We need the fixed stub that carries a bath spout and brings it water. It screws into a G 3/4 female fitting whose face lies 15 to 20 mm behind the tiles, and its tip must stand 30 to 35 mm out of them.

From the tiles: a bracket plate with an 18.2 mm hole, centred by your part, lies at 5.3 to 6.5 mm. The spout's bore is 18 mm from 8.5 to 24 mm, then 17 mm for the seal, a 13 × 2 O-ring. An M6 cone-point screw presses radially at 20.5 mm with 3 kN and must resist the spout being pulled off.

From the tip inward: a sleeve's spigot, Ø10.3 × 8.5 mm, has spring barbs of Ø11.1 at 7 mm; behind it goes a loose disc, Ø10.35 × 1.5 mm.

A hand on the spout loads the tip sideways with 1.8 kN, reacted 8.5 mm from the tiles. Water reaches 70 °C and 5 bar. Make 20,000 a year.

This is a round part with close seats and a thread, so it is turned from CW617N brass bar. The O-ring groove and the sleeve's socket are cut in one chucking.

It is 64 mm long, which leaves 14 mm engaged in the fitting at either depth. The thread ends 30 mm behind the tip, so at full projection it stays under the bracket plate. A 17.9 mm cylinder then centres the bracket and guides the spout.

The neck narrows to 13.5 mm and rises at 15° to the 16.9 mm head. An outward pull makes the screw climb this cone. The neck is the weak section: 1.8 kN × 15.4 mm over a modulus of about 200 mm³ gives 140 MPa, under the roughly 200 MPa at which this brass yields. A 1.5 mm radius eases its root.

An 8 mm key drives the nipple from inside, so no flats are needed outside. The hexagon is broached from an 8.3 mm pilot into a 10 mm bore, which leaves room for the chips.

The model, in FreeCAD:

```python
"""Nipple. The tip is at z = 0, and the thread points to -z."""

import FreeCAD as App
import Part
from FreeCAD import Vector
from math import cos, radians, sin, tan

BORE_D = 17  # reamed for the O-ring 13 x 2
GUIDE_D = 18
GLAND_W = 2.7
GLAND_DEPTH = 1.6
THREAD_D = 26.44
THREAD_L, PLAIN_L, NECK_L, HEAD_L = 34, 12, 10.5, 7.5
NIPPLE_L = THREAD_L + PLAIN_L + NECK_L + HEAD_L
PLAIN_D, HEAD_D = GUIDE_D - 0.1, BORE_D - 0.1
NECK_D, NECK_R, CONE_ANGLE = 13.5, 1.5, 15
CONE_L = (HEAD_D - NECK_D) / 2 / tan(radians(CONE_ANGLE))
THREAD_CHAMFER, EDGE, LAND = 1.5, 0.4, 1.8
RING_ROOT = BORE_D - 2 * GLAND_DEPTH
ENTRY_D, ENTRY_DEPTH, WAY_D, WAY_DEPTH, DRILL_POINT = 18, 24, 10, 43, 140
HEX_AF, HEX_PILOT = 8.1, 8.3  # for an 8 mm hexagon key, ISO 2936
SOCKET_D, SOCKET_DEPTH = 10.5, 10.2
CATCH_H, CATCH_DEPTH, CATCH_W, CATCH_RUN = 0.4, 6.5, 1, 0.7  # a groove with sloping sides

plain, thread = -HEAD_L - NECK_L, THREAD_L - NIPPLE_L
r, neck, head, big = PLAIN_D / 2, NECK_D / 2, HEAD_D / 2, THREAD_D / 2
root = (neck, plain + r - neck)
# The neck's root is rounded between the 45 degree shoulder and the neck
tangent = NECK_R * tan(radians(22.5))
arc_start = Vector(neck + tangent * cos(radians(45)), 0, root[1] - tangent * sin(radians(45)))
arc_mid = Vector(neck + NECK_R * (1 - cos(radians(22.5))), 0, root[1] + tangent - NECK_R * sin(radians(22.5)))
arc_end = Vector(neck, 0, root[1] + tangent)
wall_side = Part.makePolygon([
    Vector(0, 0, 0),
    Vector(0, 0, -NIPPLE_L),
    Vector(big - THREAD_CHAMFER, 0, -NIPPLE_L),
    Vector(big, 0, THREAD_CHAMFER - NIPPLE_L),
    Vector(big, 0, thread - THREAD_CHAMFER),
    Vector(big - THREAD_CHAMFER, 0, thread),
    Vector(r, 0, thread),
    Vector(r, 0, plain),
    arc_start,
])
neck_root = Part.Arc(arc_start, arc_mid, arc_end).toShape()
tip_side = Part.makePolygon([
    arc_end,
    Vector(neck, 0, -HEAD_L - CONE_L),
    Vector(head, 0, -HEAD_L),
    Vector(head, 0, -LAND - GLAND_W),
    Vector(RING_ROOT / 2, 0, -LAND - GLAND_W),
    Vector(RING_ROOT / 2, 0, -LAND),
    Vector(head, 0, -LAND),
    Vector(head, 0, -EDGE),
    Vector(head - EDGE, 0, 0),
    Vector(0, 0, 0),
])
profile = Part.Wire(wall_side.Edges + [neck_root] + tip_side.Edges)
nipple = Part.Face(profile).revolve(Vector(0, 0, 0), Vector(0, 0, 1), 360)

# Waterway: drilled from the wall end, with the sleeve's socket and its catch at the tip
entry, way, cone = ENTRY_DEPTH - NIPPLE_L, WAY_DEPTH - NIPPLE_L, tan(radians(90 - DRILL_POINT / 2))
socket, catch = SOCKET_D / 2, -CATCH_DEPTH - CATCH_H
points = [
    (0, 0), (0, -NIPPLE_L), (ENTRY_D / 2, -NIPPLE_L), (ENTRY_D / 2, entry),
    (WAY_D / 2, entry + (ENTRY_D - WAY_D) / 2 * cone), (WAY_D / 2, way),
    (HEX_PILOT / 2, way + (WAY_D - HEX_PILOT) / 2 * cone), (HEX_PILOT / 2, -SOCKET_DEPTH),
    (socket, -SOCKET_DEPTH), (socket, catch - CATCH_W - CATCH_RUN),
    (socket + CATCH_H, catch - CATCH_W), (socket + CATCH_H, catch), (socket, -CATCH_DEPTH),
    (socket, -EDGE), (socket + EDGE, 0), (0, 0),
]
profile = Part.makePolygon([Vector(x, 0, z) for x, z in points])
waterway = Part.Face(profile).revolve(Vector(0, 0, 0), Vector(0, 0, 1), 360)

hex_r = HEX_AF / 2 / cos(radians(30))
corners = [Vector(hex_r * cos(radians(a)), hex_r * sin(radians(a)), 0) for a in range(0, 360, 60)]
hexagon = Part.Face(Part.makePolygon(corners + corners[:1])).extrude(Vector(0, 0, -NIPPLE_L))

result = nipple.cut(waterway).cut(hexagon).removeSplitter()
Part.show(result)
```
